Each of a robot's six joints has a small servo motor that drives a toothed belt. Design one plate that carries any of these motors and lets the fitter tension the belt.

The motor has a 40 mm square frame, a pilot Ø30 and 2.5 mm high, and two clearance holes for M4 on a Ø46 circle, on one diagonal. Its flange is 6 mm thick and we stock M4 x 10 screws. In some joints the motor has to sit a quarter turn round, to bring its plugs to the free side.

Each joint offers two M4 threads 54 mm apart, in line with the motor's centre. The belt pulls at right angles to that line, with up to 160 N, and needs 3 mm of adjustment. The tightest seat is a milled pocket 67 mm along the threads and 47 mm along the belt, with R6 corners; the plate must slide inside it.

We need 2,400 a year.

A flat plate does the whole job, so I cut it by laser from 4 mm S235 and tap four holes. The thickness follows from the screws: M4 x 10 through a 6 mm flange leaves 4 mm of thread and ends flush. It also covers the 2.5 mm pilot, which sits in a Ø30.3 hole.

There are four M4 threads on the Ø46 circle although the motor uses two, so it can be fitted a quarter turn round.

Two slots, 54 mm apart and 4.5 mm wide, give the 3 mm of travel along the belt. Two M4 at about 3.5 kN hold 2 x 3.5 kN x 0.15 = 1 kN by friction, against 160 N.

The body is 41 mm along the belt and widens to 64 mm only at the two ears. With 1.5 mm of travel each way it takes 44 of the pocket's 47 mm.

The part in CadQuery (millimetres):

```python
"""Motor plate."""

import cadquery as cq

CLEAR = {3: 3.4, 4: 4.5, 5: 5.5, 6: 6.6}

MOTOR_PILOT = 30
PLATE_THICK, PLATE_SIDE, PLATE_SPAN, PLATE_EAR, PLATE_SLOT = 4, 41, 54, 5, 3

half, ear = PLATE_SIDE / 2, PLATE_SPAN / 2 + PLATE_EAR
corners = [(half, -half), (ear, -7), (ear, 7), (half, half)]

blank = (
    cq.Workplane("XY")
    .polyline(corners + [(-x, -y) for x, y in corners])
    .close()
    .extrude(PLATE_THICK)
    .edges("|Z").edges(">X or <X").fillet(4)
    .edges("|Z").edges(">Y or <Y").fillet(3)
)

result = (
    blank.faces(">Z").workplane(origin=(0, 0, 0))
    .hole(MOTOR_PILOT + 0.3)
    .pushPoints([(PLATE_SPAN / 2, 0), (-PLATE_SPAN / 2, 0)])
    .slot2D(PLATE_SLOT + CLEAR[4], CLEAR[4], 90)
    .cutThruAll()
    # drilled and tapped after cutting
    .faces(">Z").workplane(origin=(0, 0, 0))
    .polarArray(46 / 2, 45, 360, 4)
    .hole(4)
)
```
